Inside a robot's upper arm, a die spring of 63 mm outside and 38 mm bore balances the arm's weight, and this plate is its upper abutment. From the axis of the surrounding tube, whose bore is Ø107.9 mm, the spring stands at (0, −21) and two M8 tie rods, whose nuts set its preload, pass at (±38, −21); two wire bundles of 8 and 3 mm need the room beyond y = 15. The spring pushes with up to 12.7 kN, its force rises and falls more than once in every robot cycle, and 200 plates are needed a year.

The plate is a short beam: the spring pushes in the middle, and two rods hold it 76 mm apart. Taken as a point load, the moment is 12.7 kN × 76 / 4 = 241 Nm. At 14 mm thick and 67.5 mm wide that gives 109 MPa, which 7075-T6 bears with room for the repeated load.

The outline is a Ø107 disc, which slides into the tube with just under 0.5 mm all round. It is cut off straight at y = 14. That edge still backs the whole spring with 3.5 mm to spare, and leaves the rest of the tube's bore to the wires.

A boss of Ø37 × 5 mm keeps the spring in the rods' line, so the plate doesn't tilt. The rods' holes are Ø9. It is milled from plate and anodised.

The model, in CadQuery:

```python
"""Spring plate. A boss centres the spring."""

import math
import cadquery as cq

CLEARANCE = {2: 2.4, 2.5: 2.9, 3: 3.4, 4: 4.5, 5: 5.5, 6: 6.6, 8: 9, 10: 11, 12: 13.5, 16: 17.5}
ROD_LINE = 21
GUIDE = 107
SPRING = 63
SPRING_BORE = 38
TIE_SPAN = 76
SPRING_PLATE = 14
SPRING_BOSS = 5

TIES = [(side * TIE_SPAN / 2, -ROD_LINE) for side in (1, -1)]
SPRING_AT = (0, -ROD_LINE)
PLATE_EDGE = SPRING / 2 - ROD_LINE + 3.5  # the wires pass beyond it

half_edge = math.sqrt((GUIDE / 2) ** 2 - PLATE_EDGE**2)

plate = (
    cq.Workplane("XY")
    .moveTo(-half_edge, PLATE_EDGE)
    .threePointArc((0, -GUIDE / 2), (half_edge, PLATE_EDGE))
    .close()
    .extrude(SPRING_PLATE)
    .edges("|Z and >Y")
    .fillet(4)
)

boss = cq.Workplane("XY").center(*SPRING_AT).circle((SPRING_BORE - 1) / 2).extrude(-SPRING_BOSS)

result = (
    plate.union(boss)
    .faces(">Z")
    .workplane(origin=(0, 0, 0))
    .pushPoints(TIES)
    .hole(CLEARANCE[8])
)
```
